An equipped switchgear plate, taken as 60 kg, is slung into a cabinet from the front. Two small supports, 280 mm either side of centre, must catch its lower edge and hold it at the right height while the screws go in.

The datum is the lower front edge of a crosswise 30 x 30 tube, taken as sharp, though the tube's corners are rounded to 4 mm. This tube carries each support. The plate is 2 thick and ends with its back against the front of that tube and its lower edge 4 mm above the datum. Its screw holes forgive 1.5 mm each way.

On its way in, the plate passes over a front sill whose top is level with the datum and whose rear face is 112 ahead of it. It may arrive dragging on that sill. It may also land crooked, with all its weight on one support. The cabinet's floor is 50 below the datum. We need 120 supports a year, for indoor use.

Fitters can't hold 60 kg to within 1.5 mm by hand, so the support has to lift the plate to its height by itself. Each one is a flat 6 mm piece of S235, laser cut and stood on edge, welded along the 22 mm flat under the tube.

Its nose starts 8 mm below the sill, 75 mm ahead of the tube. From there a ramp rises 12 mm over 45 mm. The drop is for a plate that drags on the sill: in the 37 mm gap between sill and nose the sling takes up the weight and gives, and the plate sinks. A 1 t polyester round sling gives about 3% at its rated load, so 2 m of it gives 2000 x 0.03 x 60 / 1000 = 3.6 mm, which leaves over 4 mm for the give of the hoist. A nose level with the sill would have no drop in hand, and the plate would butt against it. Behind the ramp lies a level seat 30 mm long, on which the plate slides back until it meets the tube.

The worst moment is a crooked landing on the nose. Where the weld starts, 4 mm behind the tube's front, the piece is 20 high, so the stress is 60 x 9.81 x 79 / (6 x 20² / 6) = 116 MPa, against a yield of 235. The underside stays 30 mm clear of the floor.

It is tumbled to take the burrs off the seat, then powder coated with the frame.

CAD program (build123d, mm):

```python
"""Ledge. Drawn lying on its side: the origin is at the tube's lower front edge, x points to the cabinet's front and y up. The switchgear plate slides up its ramp."""

from build123d import *

HEIGHT = 1900
TUBE = 50
OPEN_H = HEIGHT - 2 * TUBE
BEARER = 30
CAP_T = 6
GEAR_H = OPEN_H - 8


def pull(sketch, plane, start, end, mode):
    """Extrudes a sketch between two levels over a plane, into the part that is being built."""
    extrude(plane.offset(min(start, end)) * sketch.sketch, abs(end - start), dir=plane.z_dir, mode=mode)


def outline(corners):
    """A polygon; a third number rounds that corner."""
    with BuildSketch() as sketch:
        Polygon(*[corner[:2] for corner in corners], align=None)
        for u, v, r in (corner for corner in corners if len(corner) == 3):
            fillet(sketch.vertices().sort_by_distance((u, v, 0))[0], r)
    return sketch


def prism(corners, start, end, mode=Mode.ADD, plane=Plane.XY):
    pull(outline(corners), plane, start, end, mode)


seat = (OPEN_H - GEAR_H) / 2
with BuildPart() as ledge:
    prism([(-BEARER, -20), (75, -20, 3), (75, -8), (30, seat), (0, seat), (0, 0), (-BEARER, 0)], -CAP_T, 0)  # the nose lies 8 below the front sill, for a plate that sinks behind it

result = ledge.part
```
